On a lifting robot, a 396 x 264 mm plate with corners of 20 mm radius rises through a window of 406 x 274 mm in the fixed top cover, and two of these pieces, 600 a year, must close the gap all round so that fingertips stay out. Heights count from the plate's underside: the cover's 1.2 mm sheet passes between 45 above and 20 below as the plate travels, and the deck that rides on the plate begins 76 above. The plate's edges have M5 threads 10 up, at 140 mm either side of the middle on the long sides and 70 on the ends, and grease nipples 10 up at ±99 on the long sides. At the middle of one end, 100 below, a clip for two motor leads needs an M5 hole. The robot works indoors.

A closed frame would need four bends and a joint. I split it into two identical angles instead, each covering one long side and one end with a single fold. They are laser cut from 1.2 mm steel and powder coated black.

The outside measures 398.4 x 266.4 mm, so 3.8 mm stays open along each side of the window. Ordinary screw heads would nearly fill that; heads of 1.5 mm leave 2.3.

The sheet runs from 22 mm below the plate's underside to 71 above. At the top of the travel it still reaches 2 mm below the cover, and it ends 5 under the deck.

The lead clip hangs lower than any wall is needed, so only a tongue goes down there, tapering from 70 to 20 mm. Both pieces have it, which keeps them the same part. Holes of 6.5 mm take up bending error, and two of 10 mm let a grease gun reach the nipples.

The part in CadQuery (millimetres):

```python
"""Carriage collar. One side and one end; two of them shut the lift and the turn's gears in, under the raised deck.

Heights count from the floor, with the lift down: the underside of the plate, here called the carriage, lies at z = 234.
"""

import math
import cadquery as cq


def ring(circle, count, start=0, at=(0, 0)):
    """Places evenly spaced on a bolt circle."""
    turns = [math.radians(start + 360 * k / count) for k in range(count)]
    return [(at[0] + circle / 2 * math.cos(a), at[1] + circle / 2 * math.sin(a)) for a in turns]


SIDES = (-1, 1)  # left and right, or nose and tail
CLEAR = {3: 3.4, 4: 4.5, 5: 5.5, 6: 6.6, 8: 9.0}  # clearance holes
SHEET_HOLE = 6.5  # a wide hole for M5 in bent sheet
HEIGHT = 325
DECK_T = 15  # 500 kg on bars at its ends bend it 3 mm
DECK_Z = HEIGHT - DECK_T
SEAM = 0.5
COVER_T = 1.2
MODULE = 2
SMALL_TEETH = 30
CENTRAL_TEETH = 110
SCREW_R = MODULE * (SMALL_TEETH + CENTRAL_TEETH) / 2
SCREWS = ring(2 * SCREW_R, 4, 45)
CARRIAGE = (396, 264, 20)
CARRIAGE_Z = 234
EDGE_HOLE_Z = CARRIAGE_Z + CARRIAGE[2] / 2
COLLAR_Z = (212, DECK_Z - 5)
SIDE_HOLES = [(s * 140, EDGE_HOLE_Z) for s in SIDES]  # of one half
END_HOLES = [(s * 70, EDGE_HOLE_Z) for s in SIDES]
TONGUE_W, TONGUE_Z, TONGUE_HOLE = (70, 20), 110, 134  # the collar's tongue carries the clip of the turn motor's leads: its widths, its tip and its screw
NIPPLES = [(x, EDGE_HOLE_Z) for x, y in SCREWS[:2]]  # each fills the cup above a nut; a grease gun reaches them under the raised deck
NIPPLE_HOLE = 10

t, (foot, top) = COVER_T, COLLAR_Z
x, y = CARRIAGE[0] / 2, CARRIAGE[1] / 2  # inner faces of the sheet
tongue = [(TONGUE_W[1] / 2, TONGUE_Z), (TONGUE_W[0] / 2, foot)]

# the bent sheet
collar = (
    cq.Workplane("XY", origin=(0, 0, foot))
    .polyline([
        (-x - t, y),
        (x, y),
        (x, t + SEAM - y - t / 2 + t / 2 - t),
        (x + t, SEAM - y),
        (x + t, y + t),
        (-x - t, y + t),
    ])
    .close()
    .extrude(top - foot)
    .edges(cq.selectors.NearestToPointSelector((x, y, (foot + top) / 2)))
    .fillet(t)
    .edges(cq.selectors.NearestToPointSelector((x + t, y + t, (foot + top) / 2)))
    .fillet(2 * t)
)

# under its foot only the tongue stays
collar = collar.union(
    cq.Workplane("YZ", origin=(x, 0, 0))
    .polyline(tongue + [(-a, z) for a, z in tongue[::-1]])
    .close()
    .extrude(t)
)

# holes in the end
collar = (
    collar.copyWorkplane(cq.Workplane("YZ"))
    .center(0, TONGUE_HOLE)
    .circle(CLEAR[5] / 2)
    .cutBlind(x + 2 * t)
    .copyWorkplane(cq.Workplane("YZ"))
    .pushPoints(END_HOLES)
    .circle(SHEET_HOLE / 2)
    .cutBlind(x + 2 * t)
)

# holes in the side
collar = (
    collar.copyWorkplane(cq.Workplane("XZ"))
    .pushPoints(SIDE_HOLES)
    .circle(SHEET_HOLE / 2)
    .cutBlind(-(y + 2 * t))
    .copyWorkplane(cq.Workplane("XZ"))
    .pushPoints(NIPPLES)
    .circle(NIPPLE_HOLE / 2)
    .cutBlind(-(y + 2 * t))
)

result = collar
```
